Two sensors need a common mount in the front of a robot's base, which must also keep the battery from sliding forward. Measure from the robot's upright axis and the base plate's top.

The lidar stands level, its underside 116 mm up and its centre 143 mm ahead, with four M3 threads on a 44 mm square. The depth camera is 90 × 25 mm. The middle of its back is 182.5 mm ahead and 131 mm up, leaning back 9 degrees, with two M3 threads 45 mm apart. The plate has M5 threads 123 mm ahead, 55 mm to each side. The battery's front face is 102 mm ahead; allow for 5 mm rubber pads. It weighs 9.5 kg and pushes with 17 N in a hard stop.

Dealers take this mount out forward to draw the battery; a cover 154 mm up, notched for the lidar's head, stays in place. It shows beside the lidar, so stray reflections matter. Yearly need: 200.

One folded sheet can hold both sensors in a fixed relation and back up the battery, so I use 2 mm DC01 steel, laser cut and bent three times. A black powder coat keeps reflections from the lidar.

The riser's rear face stands 107 mm ahead of the axis, which leaves just the 5 mm for the pads. From its top a shelf runs forward at 116 mm for the lidar. It ends in a lip that leans back 9 degrees, so the camera sits square on it without wedges. Sensor screws pass through 3.4 mm holes from behind the sheet.

The foot is 130 mm wide, but the bracket narrows to 90 mm, the camera's width, before it reaches the shelf. The foot screws, 55 mm out, then lie 10 mm outside the shelf's edge, and a short driver under the cover reaches them from above. That matters each time the battery comes out.

The model, in CadQuery:

```python
"""Sensor bracket."""

import math
import cadquery as cq

sheet_t, bend_r = 2, 2
clear = {3: 3.4, 5: 5.5}  # clearance holes
pad_t = 5
plate_r = 216
facet_lean = 9
battery_size = (180, 234, 140)
battery_y = 15
riser_y = battery_y - battery_size[1] / 2 - pad_t - sheet_t / 2
sensor_w, sensor_foot_w, sensor_foot_y, sensor_z, sensor_lip_y, sensor_lip = 90, 130, -134, 116, -184, 30
sensor_feet = [(-55, -123), (55, -123)]
lidar_y = -143
lidar_screws = 44
camera_screws = 45
camera_rise = 16


def tan(angle):
    return math.tan(math.radians(angle))


camera_seat = cq.Location((0, sensor_lip_y, sensor_z - sheet_t / 2), (1, 0, 0), 90 - facet_lean) * cq.Location((0, camera_rise, sheet_t / 2))


def make_sensor_bracket():
    """A shelf for the lidar, with a lip that holds the depth camera leaning back 9 degrees. The front is -y."""
    mid, top = sheet_t / 2, sensor_z - sheet_t / 2
    lip_end = (sensor_lip_y + sensor_lip * tan(facet_lean), top + sensor_lip)
    lean = math.radians(facet_lean)
    dy, dz = mid * math.cos(lean), mid * math.sin(lean)
    miter = mid / tan((90 - facet_lean) / 2)

    # corners of the folded section, on the outside and the inside of each bend
    outer = [(riser_y + mid, 0), (riser_y + mid, sensor_z), (sensor_lip_y - miter, top - mid)]
    inner = [(riser_y - mid, sheet_t), (riser_y - mid, top - mid), (sensor_lip_y + miter, sensor_z)]
    bracket = (
        cq.Workplane("YZ")
        .polyline([
            (sensor_foot_y, 0),
            outer[0],
            outer[1],
            inner[2],
            (lip_end[0] + dy, lip_end[1] - dz),
            (lip_end[0] - dy, lip_end[1] + dz),
            outer[2],
            inner[1],
            inner[0],
            (sensor_foot_y, sheet_t),
        ])
        .close()
        .extrude(sensor_foot_w / 2, both=True)
    )
    for bends, radius in ((inner, bend_r), (outer, bend_r + sheet_t)):
        for y, z in bends:
            bracket = bracket.edges(cq.selectors.NearestToPointSelector((0, y, z))).fillet(radius)

    # narrow the riser, shelf and lip
    for s in (-1, 1):
        side = (
            cq.Workplane("XZ")
            .polyline([
                (s * sensor_foot_w / 2, 20),
                (s * sensor_w / 2, top - 20),
                (s * sensor_w / 2, 2 * top),
                (s * sensor_foot_w, 2 * top),
                (s * sensor_foot_w, 20),
            ])
            .close()
            .extrude(plate_r, both=True)
        )
        bracket = bracket.cut(side)

    # screw holes for the feet, the lidar and the camera
    return (
        bracket
        .copyWorkplane(cq.Workplane("XY", origin=(0, 0, sheet_t)))
        .pushPoints(sensor_feet)
        .hole(clear[5], sheet_t)
        .copyWorkplane(cq.Workplane("XY", origin=(0, lidar_y, sensor_z)))
        .rarray(lidar_screws, lidar_screws, 2, 2)
        .hole(clear[3], sheet_t + 1)
        .copyWorkplane(cq.Workplane(cq.Plane(camera_seat)))
        .pushPoints([(s * camera_screws / 2, 0) for s in (-1, 1)])
        .hole(clear[3], sheet_t + 1)
    )


result = make_sensor_bracket()
```
